Eight tie rod ends on our pump need covers against acid fumes and drips. Under each is an M10 nut on a stack of steel disc springs.

Measure from the end plate's outer face. The rod is M10 x 1.5 and ends 26 mm above it. The nut, 16 mm across flats, reaches 19.7 mm. The springs are 20 mm across and rise from a 22 mm well to 11.3 mm. The face is flat for 17 mm round the rod's axis. These heights are for a new, cold pump. As it settles, the springs let each rod end come out by up to 1.5 mm more, and retightening leaves it there. In heat they let the plate move out along the rod by up to 0.75 mm.

The rods are retightened once the pump has settled, so the cover must come off and go back by hand. It carries no load. At eight a pump we use 4,800 a year.

At 4,800 a year this is a moulding, and PP stands acid fumes at little cost.

The rod's own end is the simplest fixing. A boss inside the roof has an M10 thread that starts 17 mm above the rim and takes the last 6 mm of the rod. The cap is screwed on by hand until the boss meets the nut, and its rim then stands 2.7 mm off the plate. An unscrewing core forms the thread.

The rim stands off because rod and plate move. With its rim on the plate, a cap screwed tight on a cold pump would be squeezed by up to 0.75 mm in heat, which can strip the thread or jam the cap. Stopped on the nut, it moves with the rod and heat can't squeeze it. The roof is 29.2 mm up, 1.7 mm clear of a settled rod that ends 27.5 mm up. With the rim on the plate the roof would be 26.5 mm up, and that rod would meet it with the rim still 1 mm off.

A loose ring of soft closed-cell EPDM sponge fills the gap under the rim. It is 6 mm thick, 22 mm inside and 30 mm outside, and goes over the nut before the cap, which presses it to 2.7 mm. As a new pump settles, the cap moves out with the rod and the ring opens to 4.2 mm at most. Heat presses it to 1.95 mm. Sponge keeps part of a long squeeze: of these 4 mm it can keep 1.8 mm and still touch the plate. Once the rods are retightened, the cap presses the ring to 2.7 mm again.

The inside is 22 mm across at the rim, the same as the well, and narrows by 1° of draft. It still clears the 20 mm springs by 0.85 mm a side where they end. With a 2.5 mm wall the body is 27 mm outside, and a 30 mm band runs round the rim to press the ring. A ring only as wide as the wall could fold as the cap turns. All of it stays over the flat part of the face.

Eight ribs give the fingers a grip. They stand 1 mm proud just above the band and fade out toward the top, so they draw from the mould with the body.

The part in CadQuery (millimetres):

```python
"""Nut cap."""

import math

import cadquery as cq

ROD_D = 10
CAP_D, CAP_L, CAP_WALL, CAP_R, CAP_RIBS, CAP_RIB_L, CAP_BOSS_AT = 27, 29, 2.5, 5, 8, 21, 17
CAP_BAND_D, CAP_BAND_L = 30, 3  # presses a loose sponge ring onto the plate


def turned(*points):
    """A body of revolution about z, from (diameter, z) corners."""
    return (
        cq.Workplane("XZ")
        .polyline([(d / 2, z) for d, z in points])
        .close()
        .revolve(360, (0, 0, 0), (0, 1, 0))
    )


def cap_body(inset):
    d, top = CAP_D - 2 * inset, CAP_L - inset
    top_d = d - 2 * top * math.tan(math.radians(1))
    body = turned((0, 0), (d, 0), (top_d, top), (0, top))
    return body.faces(">Z").edges().fillet(CAP_R - inset)


cap = cap_body(0).union(
    turned((0, 0), (CAP_BAND_D, 0), (CAP_BAND_D - 0.1, CAP_BAND_L), (0, CAP_BAND_L))
)

rib = (
    cq.Workplane("XY")
    .center(CAP_D / 2, 0)
    .rect(2.4, 1.6)
    .workplane(offset=CAP_RIB_L)
    .center(-0.8, 0)
    .rect(1.2, 1)
    .loft()
)
for i in range(CAP_RIBS):
    cap = cap.union(rib.rotate((0, 0, 0), (0, 0, 1), i * 360 / CAP_RIBS))

cap = cap.cut(cap_body(CAP_WALL))
roof = CAP_L - CAP_WALL
cap = cap.union(
    turned((ROD_D, CAP_BOSS_AT), (ROD_D + 4.5, CAP_BOSS_AT), (ROD_D + 5, roof), (ROD_D, roof))
)  # screws on the rod's end, down to the nut
cap = cap.cut(turned((0, CAP_L - 0.5), (2.5, CAP_L - 0.5), (3.5, CAP_L), (0, CAP_L)))

result = cap
```
